The lift column of a scanning machine, 30 × 60 mm in section, is bolted at its top to a steel plate by two M8 screws from above, on the column's centre line and 30 mm apart along its 60 mm side. The plate hangs under a welded frame, which leaves 0.5 to 4 mm between plate and column, and 2 mm as drawn. Something must fill that gap so that the screws neither stretch the column nor bend the plate. Column and plate are already in place when the gap is measured, and the filler can only come in from one 60 mm side. One per machine, 30 machines a year.

I fill the gap with a flat steel shim chosen after measuring; this is the 2 mm one. DC01 sheet is sold up to 3 mm thick, in tenths from 0.5 to 1 mm and in coarser steps above. A gap between two steps, or one over 3 mm, takes two shims laid together, one of them 0.5 to 1 mm thick; 3 + 1 mm fills the widest. A laser cuts the outline without a tool.

It has the column's own outline, 30 × 60 mm, so the fitter can feel when it is in line. Two slots, 9 mm wide for M8 and 30 mm apart, run in from one long side and end just past the centre line. The shim slides in round both screws, and the slot ends stop it in place.

A spine 10.5 mm wide joins the three fingers, so it stays one piece in the hand. About 1,450 mm² of steel remains. Two M8 screws tightened to some 16 kN each press on it with 32,000 / 1,450 = 22 MPa, far below what mild steel bears.

CAD program (CadQuery, mm):

```python
"""Column shim."""

import cadquery as cq

SHIM_T = 2
COLUMN_W = 30
COLUMN_D = 60
TIE_SCREWS = (15, -15)
CLEARANCE = {2.5: 2.9, 3: 3.4, 4: 4.5, 4.2: 4.5, 4.8: 5.5, 5: 5.5, 6: 6.6, 8: 9}

slot = CLEARANCE[8] / 2
part = (
    cq.Workplane("XY")
    .box(COLUMN_W, COLUMN_D, SHIM_T, centered=(True, True, False))
    .edges("|Z")
    .fillet(2)
)
for y in TIE_SCREWS:
    opening = (
        cq.Workplane("XY")
        .center((slot - COLUMN_W) / 2, y)
        .rect(COLUMN_W + slot, 2 * slot)
        .extrude(SHIM_T)
        .edges("|Z")
        .fillet(slot - 0.5)
    )
    part = part.cut(opening)

result = part
```
